If the controller fails, a robot's elbow must not bend backward. This piece sits on the elbow servo's horn-side face and catches the forearm's fork about 5° past straight. Six a year, one shape for both arms.

Datum is the elbow axis on the case face; up is toward the shoulder. Two M2.5 threads lie 29 mm up, 11 mm ahead and behind. The horn is 26 mm across. The fork's leg turns 2.5 to 4.5 mm off the case face. It is 28 mm wide, reaches from the axis to 32 mm below when the arm is straight, and folds forward by 120°.

The bracket above has two legs, 33.7 mm apart fore and aft, which come down to 29 mm above the axis and stand 1 mm past the case face.

The servo gives 4.8 N m at most.

The fork's leg passes up to 4.5 mm off the case, so a flat plate 5 mm thick meets its full edge and needs no bend. It is laser-cut from 5052-H32 aluminium, and its two 2.6 mm holes are drilled, being narrower than the plate is thick.

A nose reaches down behind the leg, with a gap of 0.6 to 1 mm that closes at about 5°. Contact comes some 10.7 mm from the axis along the leg's edge, so 4.8 N m makes 450 N. The nose is 8.7 mm wide where it bends most, and sees about 90 MPa, just under half the yield of this alloy.

The two screws don't hold the plate still by friction. The 450 N pushes 38.5 mm below them and puts some 820 N across each, while the friction under an M2.5 holds about 300 N. The plate slips until its holes bear on the screws. In the usual 2.9 mm holes that is 0.2 mm round each screw: the nose would give way by 0.7 mm, and the elbow would stop at about 9° instead of 5°. The holes are therefore 2.6 mm. They leave 0.05 mm round each screw, the nose gives way by 0.18 mm, and the elbow stops at about 6°. They are drilled 22 mm apart to within 0.05 mm, so that both screws still enter.

The lower front edge slopes at about 30°, parallel with the folded leg and 2 mm clear of it. The top is 32 mm wide and fits between the bracket's legs.

The part in build123d (millimetres):

```python
"""Elbow stop. Lies flat: x backward, y up the arm. Its nose meets the fork when the elbow is stretched past straight."""

from build123d import *

STOP_HOLE = 2.6  # close round the M2.5 screws, since the plate slips until it bears on them
FACE_HOLES = [(11, -29), (-11, -29)]
STOP_T = 5
ELBOW_STOP = [(-16, 33.5), (-16, 28), (5, 15.5), (12, 11), (15.3, 3), (15.3, -2), (14.6, -6), (15, -11), (24, -6), (24, 24), (16, 28), (16, 33.5)]
ADD = Mode.ADD
CUT = Mode.SUBTRACT


def across(axis, at):
    """The sketch plane square to an axis: (y, z) for "x", (x, z) for "y", (x, y) for "z"; or a given plane, offset."""
    if isinstance(axis, Plane):
        return axis.offset(at)
    return {"x": Plane.YZ.offset(at), "y": Plane.XZ.offset(-at), "z": Plane.XY.offset(at)}[axis]


def pull(sketch, axis, length, mode):
    extrude(sketch, length, dir=(0, 1, 0) if axis == "y" else across(axis, 0).z_dir, mode=mode)


def prism(axis, points, start, end, mode=ADD, radius=0):
    """A polygon with rounded corners, extruded along an axis."""
    with BuildSketch(across(axis, start)) as outline:
        Polygon(*points)
        if radius:
            fillet(outline.vertices(), radius)
    pull(outline.sketch, axis, end - start, mode)


def discs(axis, centres, diameter, start, end, mode=ADD):
    with BuildSketch(across(axis, start)) as outline:
        with Locations(*centres):
            Circle(diameter / 2)
    pull(outline.sketch, axis, end - start, mode)


with BuildPart() as part:
    prism("z", ELBOW_STOP, 0, STOP_T, radius=1)
    discs("z", [(x, -y) for x, y in FACE_HOLES], STOP_HOLE, 0, STOP_T, CUT)

result = part.part
```
